- Centres a robot's wrist fork on its roll reducer and carries the front bearing of a drive shaft.
- Datum: the reducer's output face, on its axis.
- Reducer: steel, with a recess of 44 mm bore, 10 mm deep behind the datum.
- Fork: aluminium, with a 44 mm bore in front of it. It must slide on by hand and come off for repair, while the centring piece stays with the reducer.
- Bearing: 17 × 30 × 7 mm, from 11 to 18 mm ahead of the datum. A mitre gear pushes it toward the reducer with 130 N.
- An 18 mm shaft passes through.
- Screws elsewhere carry the wrist's torque.
- Greased, 0 to 40 °C outside. 60 needed yearly.

One ring, two fits. The 10 mm in the reducer are turned 0.06 mm over size and pressed in; the 18 mm in the fork are 0.04 mm under size and slide. The ring therefore stays behind when the fork comes off.

Since the screws carry the torque, the ring only has to be round and true, and 6061 will do. It grows more than the steel round it, so the press fit tightens as the joint warms. Cooling by 20 K costs only 44 × 11 × 10⁻⁶ × 20 = 0.01 mm of it.

The bearing is pressed in from the front against a shoulder, which faces the gear's push. Behind the shoulder a 25 mm bore clears the shaft. Outside and bearing seat are turned in one set-up.

The part in CadQuery (millimetres):

```python
"""Wrist pilot. It centres the fork on the reducer, and carries the drive shaft's front bearing.

z = 0 is its rear end, 10 behind the reducer's output face; z points forward, into the fork.
"""

import cadquery as cq

FIT = 0.04
TIGHT = 0.06  # what a pressed piece is larger than its seat
HOUSED = 0.02  # what a bearing's outer ring is larger than the seat that it is pressed into
EDGE = 0.5
BEARINGS = {61903: (17, 30, 7)}
PILOT_D, PILOT_SEAT, PILOT_LENGTH = 44, 10, 28

_, ring, width = BEARINGS[61903]
seat = ring - HOUSED

pilot = (
    cq.Workplane("XY")
    .circle((PILOT_D + TIGHT) / 2)
    .extrude(PILOT_SEAT)
    .faces(">Z")
    .workplane()
    .circle((PILOT_D - FIT) / 2)
    .extrude(PILOT_LENGTH - PILOT_SEAT)
    .faces("<Z or >Z")
    .edges()
    .chamfer(EDGE)
)

# The bore, with the bearing's seat at the front
pilot = pilot.faces(">Z").workplane().cboreHole(seat - 5, seat, width)
pilot = pilot.edges(cq.selectors.RadiusNthSelector(0)).chamfer(EDGE)
pilot = pilot.faces(">Z").edges(cq.selectors.RadiusNthSelector(0)).chamfer(EDGE)

result = pilot
```
